These are the cross walls of an electronics tray that slides into an underwater vehicle's hull, through sealing bores of 188 mm that metal must not touch. Positions are across and up from the axis. Four rods with M5 ends meet each wall at (±57, ±57), and decks are held by M4 screws at (±78, 0). Four nylon shoes, 16 mm wide, sit in the rim at 55°, 125°, 235° and 305°, rooted at 88 mm radius, each with a 2.9 mm screw at 83 mm. A lead lies along the top of the bore, in to 85 mm radius. A key 19 mm wide on the floor reaches in to 85 mm. One wall also carries a small camera at its centre, with M3 screws at (10, 10) and (−10, −10). Many leads and the hull's air pass through. Half of 3.8 kg of batteries hangs on a wall. We need 60 a year.

I cut one disc for all three places, so each has the camera's holes, though only one uses them. It is 5052 sheet, 3.04 mm thick, laser-cut and tumbled to take the burrs off edges that leads rub on. The load is only about 19 N.

At 183 mm across it stays 2.5 mm inside the bore, and the shoes take up that gap. Their seats are 16.4 mm wide, so they drop in and can't turn.

A notch 12 mm wide at the top passes the lead, and its mouth is flared. A keyway 20 mm wide at the bottom leaves 0.5 mm on each side of the key. Both reach in to 84 mm radius.

The rest is opened as far as the fastenings allow: two side windows of 56 × 92 mm, and one of 84 × 24 mm above and below. A web 30 mm wide stays down the middle for the camera, with an 18 mm hole for its plug.

The model, in OpenSCAD:

```openscad
// Tray disc.

$fn = 96;

RUNNER_ANGLES = [235, 305];
SEAT_PLAY = 0.2;
DISC_D = 183;
DISC_T = 3.04;
ROD_AT = 57;
CAMERA_PITCH = 20;
CAMERA_WAY = 18;
// a notch above for the lead along the top of the bore, and a keyway below for the key on its floor; both reach in to NOTCH_R
NOTCH_R = 84;
NOTCH_W = 12;
KEYWAY_W = 20;
SHOE_W = 16;
SHOE_ROOT_R = 88;
SHOE_SCREW_R = 83;
SHOE_ANGLES = concat(RUNNER_ANGLES, [for (angle = RUNNER_ANGLES) angle - 180]);
TAB_SCREW_Y = 78;
SIDE_WINDOW = [15, 71, 46];  // across from, across to, half height (x runs across, y up)
TOP_WINDOW = [42, 52, 76];   // half width, up from, up to
CLEAR_3 = 3.4;
CLEAR_4 = 4.5;
CLEAR_5 = 5.5;

function polar(r, angle) = [r * cos(angle), r * sin(angle)];

TRAY_POSTS = [for (x = [-ROD_AT, ROD_AT], y = [-ROD_AT, ROD_AT]) [x, y]];
CAMERA_SCREWS = [for (side = [-1, 1]) side * [CAMERA_PITCH / 2, CAMERA_PITCH / 2]];
TAB_SCREWS = [[-TAB_SCREW_Y, 0], [TAB_SCREW_Y, 0]];

module rounds(d, spots = [[0, 0]]) {
    for (spot = spots)
        translate(spot) circle(d = d);
}

module round_corners(r) {
    offset(r = r) offset(delta = -r) children();
}

module slab(w, h, r) {
    round_corners(r) square([w, h], center = true);
}

module window(x0, x1, y0, y1) {
    round_corners(6) translate([x0, y0]) square([x1 - x0, y1 - y0]);
}

module side_windows() {
    near = SIDE_WINDOW[0];
    far = SIDE_WINDOW[1];
    half = SIDE_WINDOW[2];
    window(-far, -near, -half, half);
    window(near, far, -half, half);
}

module top_windows() {
    half = TOP_WINDOW[0];
    near = TOP_WINDOW[1];
    far = TOP_WINDOW[2];
    window(-half, half, near, far);
    window(-half, half, -far, -near);
}

// The flanks flare at 45 degrees and run on well past the rim.
module notch() {
    flare = 2 * (DISC_D / 2 - NOTCH_R);
    round_corners(3) polygon([
        [-NOTCH_W / 2, NOTCH_R],
        [NOTCH_W / 2, NOTCH_R],
        [NOTCH_W / 2 + flare, NOTCH_R + flare],
        [-NOTCH_W / 2 - flare, NOTCH_R + flare]
    ]);
}

module keyway() {
    translate([0, -NOTCH_R - KEYWAY_W / 2]) slab(KEYWAY_W, KEYWAY_W, 1.5);
}

module seats() {
    for (angle = SHOE_ANGLES)
        rotate(angle)
            translate([SHOE_ROOT_R + SHOE_W / 2, 0])
                slab(SHOE_W, SHOE_W + 2 * SEAT_PLAY, 0.5);
}

// A disc with its notch and keyway, a seat for each shoe, and holes for the rods and the deck.
linear_extrude(DISC_T)
    difference() {
        circle(d = DISC_D, $fn = 360);
        side_windows();
        top_windows();
        notch();
        keyway();
        seats();
        rounds(CAMERA_WAY);
        rounds(CLEAR_3, CAMERA_SCREWS);
        rounds(CLEAR_3, [for (angle = SHOE_ANGLES) polar(SHOE_SCREW_R, angle)]);
        rounds(CLEAR_4, TAB_SCREWS);
        rounds(CLEAR_5, TRAY_POSTS);
    }
```
